- Job: space 24 copper fingers round a plug-in contact and stop them closing too far. Two rings per contact, one toward each end; 60,000 a year.
- Fingers: 3.04 mm thick, in 12 pairs every 30 degrees, the first at 0. They enter from outside, rest at radius 24.5 from the axis and reach out to radius 34. They must slide freely but stay upright.
- Lengthwise, a finger leaves 2.52 mm for the ring.
- Springs press each finger onto the ring with up to 21 N.
- A 35 mm stud passes through, up to 2 mm off axis.
- Three posts at radius 29, at 105, 225 and 345 degrees: 4.8 mm shoulders, 2.5 mm tails riveted over the ring.
- The ring surrounds a 630 A, 50 Hz conductor in indoor air. Stay within 76 mm diameter.
- Sheet comes in stock thicknesses; punched holes need 1.5 times the thickness.

A steel loop round 630 A of alternating current would heat if it were magnetic, so I choose 304 stainless. Stock sheet of 1.52 mm leaves 1 mm of lengthwise play at the fingers.

One stroke of a compound die cuts the bore, slots and rivet holes, which keeps them true to each other. The slots are 6.48 mm wide, 0.4 mm over a pair, with flat floors at radius 24.5. The 70 mm outside diameter carries the teeth just past the fingers' backs, and their tips are rounded at 0.8 mm.

The 40 mm bore leaves 0.5 mm beside a stud that stands 2 mm off. It also leaves a 4.5 mm land under the slots. Twelve pairs at 42 N put about 80 N of hoop compression into that land: 80 / (4.5 × 1.52) = 12 MPa.

The 2.6 mm holes are 0.1 mm wider than the tails and 1.7 thicknesses across, and lie 3 mm from the nearest slot.

CAD program (FreeCAD, mm):

```python
"""Support ring."""

import math
import FreeCAD as App
import Part
from FreeCAD import Vector

PAIRS = 12
RING_D = 70
RING_BORE = 40
RING_T = 1.52  # stock sheet
SLOT_FLOOR = 24.5  # radius on which the fingers rest
SLOT_PLAY = 0.2  # for each finger of a pair; it opens the seam between them
TOOTH_R = 0.8
FINGER_T = 3.04  # stock strip, with tumbled edges
POSTS = 3  # evenly spaced
POST_R = 29
POST_ANGLE = 105
TAIL_HOLE = 2.6

ORIGIN = Vector(0, 0, 0)
AXIS = Vector(0, 0, 1)


def upright_edges(shape, r_min, r_max):
    """Edges through the sheet whose distance from the axis is in the range."""
    return [
        e for e in shape.Edges
        if abs(e.CenterOfMass.z - RING_T / 2) < 0.01
        and r_min < math.hypot(e.CenterOfMass.x, e.CenterOfMass.y) < r_max
    ]


ring = Part.makeCylinder(RING_D / 2, RING_T)
slot_w = 2 * (FINGER_T + SLOT_PLAY)
slot = Part.makeBox(RING_D / 2, slot_w, RING_T, Vector(SLOT_FLOOR, -slot_w / 2, 0))
ring = ring.cut([slot.rotated(ORIGIN, AXIS, i * 360 / PAIRS) for i in range(PAIRS)])

# tooth tips, then the corners of the slot floors
ring = ring.makeFillet(TOOTH_R, upright_edges(ring, RING_D / 2 - 0.01, RING_D / 2 + 0.01))
ring = ring.makeFillet(SLOT_PLAY, upright_edges(ring, SLOT_FLOOR, SLOT_FLOOR + 1))

bore = Part.makeCylinder(RING_BORE / 2, RING_T)
hole = Part.makeCylinder(TAIL_HOLE / 2, RING_T, Vector(POST_R, 0, 0))
holes = [hole.rotated(ORIGIN, AXIS, POST_ANGLE + i * 360 / POSTS) for i in range(POSTS)]
ring = ring.cut([bore] + holes)

result = ring
Part.show(result)
```
